Cups and trays get pushed towards the wall on a tea sideboard. This rail, along the back of the worktop, stops them. Cups are up to 90 mm tall and mustn't topple over it.

Datum: worktop surface, middle of its width.

- Two end rails, 16 thick, have their inner faces at x = ±584. Each holds an 8 mm dowel 27.5 above the worktop, which stands out 19.
- The worktop has nine 8 mm dowels, 128 apart from x = -512 to 512, standing 19 up. Their line is 8 in front of the worktop's rear edge, and the wall is directly behind that edge.
- Window sills limit the height to 155 above the worktop.

Hands, wet cloths and spilt tea reach it. 500 a year.

A 90 mm cup has its middle at about 45, so a rail 55 high meets it above that and the cup slides or stops instead of tipping over. The sills would allow another 100, but going higher would only add wood.

The rail sits in the wet, on a worktop that is wiped daily, so it is solid beech: no core to swell and no edging to lift. It is 1168 long, to fit between the end rails, and 16 thick, which brings its rear face flush with the worktop's edge over the dowel line.

Nine glued dowels hold it down; their holes are 20 deep and 8 wide, half the thickness. One in each end ties it to its neighbours. The two long upper edges are eased to R1.5 for hands and lacquer. The router eases them, and the jig guides the boring.

The model, in CadQuery:

```python
"""Rear gallery."""

import cadquery as cq

WIDTH = 1200
BOARD = 16
GALLERY_H = 55
INSIDE = WIDTH - 2 * BOARD
PITCH = 32
DOWEL_D = 8
EDGE_HOLE = 20
GALLERY_XS = range(-512, 513, 4 * PITCH)
EASE = 1.5

gallery = (
    cq.Workplane("XY")
    .box(INSIDE, BOARD, GALLERY_H, centered=(True, True, False))
    .faces(">Z")
    .edges("|X")
    .fillet(EASE)
    .faces("<Z")
    .workplane(origin=(0, 0, 0))
    .pushPoints([(x, 0) for x in GALLERY_XS])
    .hole(DOWEL_D, EDGE_HOLE)
)
for end in ("<X", ">X"):
    gallery = (
        gallery.faces(end)
        .workplane(origin=(0, 0, GALLERY_H / 2))
        .hole(DOWEL_D, EDGE_HOLE)
    )

result = gallery
```
